A servo motor is held to its machine by this front piece, which also carries the shaft's front bearing with 284 N of side load, 7 mm behind the mounting face. The machine has a 50 mm register, more than 3 mm deep to clear a 3 mm pilot, and four M5 screws on a 70 mm circle in a 60 mm square; behind the face lie a 25 x 4 lip seal from -2.3 mm, a wave washer of 22 to 27.6 mm diameter in a 0.8 mm gap, and a 28 x 7 bearing from 3.5 to 10.5 mm, which must slide. The motor body begins 6 mm back with a 55.5 mm bore and M3 threads at ±26.5, ±16, the potted winding comes forward to 8.5 mm between diameters 32.5 and 50.4, coolant must stay out, and 20,000 are needed a year.

Pilot, seal bore and bearing seat must run true to each other and to the body, so they are turned on one A380 die casting.

The pilot is 49.99 mm, with a small relief at its root so that the face seats flat. The bearing's seat is 28.006 mm, which lets the ring slide, and a 1 mm lip parts seal from washer.

The winding reaches into the back of the flange, so that back is cored out as a ring. It leaves a bearing boss 31.5 mm across at its tip, 0.4 mm clear of the winding at the closest. The boss wall is only 1.75 mm there, so twelve ribs, 3.5 mm thick, support it to 8 mm behind the face, past the line of the balls at 7.

The spigot has a groove 1.2 mm deep for a 1.5 mm O-ring, a fifth of squeeze. Pockets 3.8 mm deep sink the 3 mm heads of the M3 screws below the mounting face.

The model, in CadQuery:

```python
"""Flange."""

from math import radians, tan
import cadquery as cq

FRAME = 60
DIE_DRAFT = 1.5  # outer walls of the short die castings
CORE_DRAFT = 3  # their pockets
LEAD = 0.3  # lead-in chamfers
SLIP = 0.03  # play of a pilot, taken off the male part
TIE_X, TIE_Y = 26.5, 16  # the M3 screws that hold the flange to the body
CLEAR = {2: 2.4, 2.5: 2.9, 3: 3.4}  # clearance holes
FLANGE_T, FLANGE_CLIP, FLANGE_BEVEL = 6, 3.7, 0.5
PILOT_D, PILOT_H, PILOT_EDGE = 49.99, 3, 0.5
RELIEF_W, RELIEF_DEEP = 0.8, 0.2
MOUNT_CIRCLE, MOUNT_D = 70, 5.5
POCKET_W, POCKET_DEEP = 7, 3.8
SEAL_D, SEAL_W, SEAL_AT = 25, 4, -2.3
FLANGE_LIP_D, FLANGE_LIP_T = 22, 1
FRONT_BOSS_D = 31.5  # as cast; it reaches into the nose of the potted winding
SPIGOT_D, SPIGOT_BORE, SPIGOT_END = 55.5, 51.2, 10.5
CORD_ROOM, GROOVE_W, GROOVE_AT = 1.2, 2, 7.2
HOLLOW_FLOOR, HOLLOW_R, HOLLOW_KNEE = 3, 21.5, 6  # the cored back of the flange
RIBS, RIB_T, RIB_TOP = 12, 3.5, 8
FRONT_BEARING = (15, 28, 7, 19.2)  # 6902, slides under the wave washer
FRONT_SEAT_D = FRONT_BEARING[1] + 0.006
FRONT_SEAT_AT = SEAL_AT + SEAL_W + FLANGE_LIP_T


def slope(length, angle):
    return length * tan(radians(angle))


def facing_front(z):
    """The plane across the axis at z, for features that grow toward -z."""
    return cq.Plane(origin=(0, 0, z), xDir=(1, 0, 0), normal=(0, 0, -1))


def half_section(*points):
    """A closed outline through (radius, z) points, to revolve about z."""
    return cq.Workplane("XZ").polyline(points).close()


def ring_section(r0, r1, z0, z1):
    return half_section((r0, z0), (r1, z0), (r1, z1), (r0, z1))


TIES = [(x, y) for x in (-TIE_X, TIE_X) for y in (-TIE_Y, TIE_Y)]


def flange_outline(size=FRAME):
    return cq.Sketch().rect(size, size).vertices().chamfer(FLANGE_CLIP)


def screw_pockets():
    """The four pockets of the flange's screws, open to its sides."""
    return (
        cq.Workplane("XY")
        .rarray(2 * TIE_X + POCKET_W, 2 * TIE_Y, 2, 2)
        .slot2D(2 * POCKET_W, POCKET_W)
        .extrude(POCKET_DEEP, taper=CORE_DRAFT)
    )


def flange_hollow():
    """The room that is cored out of the flange's back, between its ribs."""
    inner, outer = FRONT_BOSS_D / 2, SPIGOT_BORE / 2
    hollow = (
        half_section(
            (inner - slope(1, CORE_DRAFT), SPIGOT_END + 1),
            (inner + slope(SPIGOT_END - HOLLOW_FLOOR, CORE_DRAFT), HOLLOW_FLOOR),
            (HOLLOW_R, HOLLOW_FLOOR),
            (outer - slope(SPIGOT_END - HOLLOW_KNEE, CORE_DRAFT), HOLLOW_KNEE),
            (outer + slope(1, CORE_DRAFT), SPIGOT_END + 1),
        )
        .revolve(360, (0, 0), (0, 1))
        .edges("%CIRCLE")
        .filter(lambda e: e.Center().z < RIB_TOP)
        .fillet(1.2)
    )
    ribs = (
        cq.Workplane("XY", origin=(0, 0, HOLLOW_FLOOR - 1))
        .polarArray((inner + outer) / 2, 180 / RIBS, 360, RIBS)
        .rect(outer - inner + 4, RIB_T + 2 * slope(RIB_TOP - HOLLOW_FLOOR + 1, CORE_DRAFT))
        .extrude(RIB_TOP - HOLLOW_FLOOR + 1, taper=CORE_DRAFT)
    )
    return hollow.cut(ribs)


def make_flange():
    pilot, spigot, seat, seal = PILOT_D / 2, (SPIGOT_D - SLIP) / 2, FRONT_SEAT_D / 2, SEAL_D / 2
    plate = (
        cq.Workplane(facing_front(FLANGE_T))
        .placeSketch(flange_outline())
        .extrude(FLANGE_T, taper=DIE_DRAFT)
        .faces("<Z")
        .edges()
        .chamfer(FLANGE_BEVEL)
    )
    core = half_section(
        (0, -PILOT_H),
        (pilot - PILOT_EDGE, -PILOT_H),
        (pilot, PILOT_EDGE - PILOT_H),
        (pilot, 0),
        (spigot, FLANGE_T),
        (spigot, SPIGOT_END - LEAD),
        (spigot - LEAD, SPIGOT_END),
        (0, SPIGOT_END),
    ).revolve(360, (0, 0), (0, 1))
    relief = ring_section(pilot - RELIEF_DEEP, pilot + 1, -RELIEF_W, 0).revolve(360, (0, 0), (0, 1))
    groove = ring_section(
        SPIGOT_D / 2 - CORD_ROOM, spigot + 1, GROOVE_AT, GROOVE_AT + GROOVE_W
    ).revolve(360, (0, 0), (0, 1))
    # seal bore, lip and bearing seat
    bore = half_section(
        (0, -PILOT_H),
        (seal + PILOT_EDGE, -PILOT_H),
        (seal, PILOT_EDGE - PILOT_H),
        (seal, SEAL_AT + SEAL_W),
        (FLANGE_LIP_D / 2, SEAL_AT + SEAL_W),
        (FLANGE_LIP_D / 2, FRONT_SEAT_AT),
        (seat, FRONT_SEAT_AT),
        (seat, SPIGOT_END - LEAD),
        (seat + LEAD, SPIGOT_END),
        (0, SPIGOT_END),
    ).revolve(360, (0, 0), (0, 1))
    return (
        plate.union(core)
        .cut(relief)
        .cut(groove)
        .cut(flange_hollow())
        .cut(bore)
        .cut(screw_pockets())
        .copyWorkplane(cq.Workplane("XY", origin=(0, 0, SPIGOT_END)))
        .pushPoints(TIES)
        .hole(CLEAR[3])
        .copyWorkplane(cq.Workplane("XY", origin=(0, 0, SPIGOT_END)))
        .polarArray(MOUNT_CIRCLE / 2, 45, 360, 4)
        .hole(MOUNT_D)
    )


result = make_flange()
```
